I need the upper side member of a router bed, 80 a year. It stands on a steel side beam 150 mm wide and 4740 mm long, flush with that beam's outer face and both ends. Take the beam's top as zero height. A steel bar for the guide rail and rack is welded to your outer face from 38 to 128 mm up, and needs a flat seat. Ten cross members, 140 mm high, are welded to your inner face with their tops level with yours; none is within 170 mm of mid-length. Steel plates close both ends. The gantry puts 2.7 kN on the rail, outside your face, and up to 4 kN along it. An end stop can add 9 kN lengthwise. The welded bed is heated for stress relief and stands in a dusty workshop.

The weight hangs outside the base, so the member is loaded in twist as well as bending. A closed section suits that, and S235 welds to everything around it. I take standard hollow section 80 x 140 x 6, sawn to 4740 mm.

The height matches the cross members. The corners have a 9 mm radius, which leaves the outer face flat from 9 to 131 mm, so the rail bar's seat from 38 to 128 mm lies wholly on it. At 80 mm wide, it leaves 70 mm of the side beam's top free inside.

The 9 kN end load is small for 2430 mm² of steel, about 3.7 N/mm².

With both ends welded shut, air trapped inside would build up pressure in the furnace. A single 7 mm hole through the inner wall at mid-length vents it, clear of the cross members and away from the rail.

The model, in CadQuery:

```python
"""Rail tube. The origin is at its centre, 70 mm above the side beam's top; x runs along the tube, and +y points to the inside of the bed."""

import cadquery as cq

VENT = 7
BED_L = 4740
RAIL_TUBE = (80, 140, 6, 9)


def tube(length, w, h, wall, r):
    outer = cq.Workplane("XY").box(length, w, h).edges("|X").fillet(r)
    inner = (
        cq.Workplane("XY")
        .box(length, w - 2 * wall, h - 2 * wall)
        .edges("|X")
        .fillet(r - wall)
    )
    return outer.cut(inner)


result = (
    tube(BED_L, *RAIL_TUBE)
    .faces(">Y")
    .workplane(origin=(0, 0, 0))
    .hole(VENT, 2 * RAIL_TUBE[2])
)
```
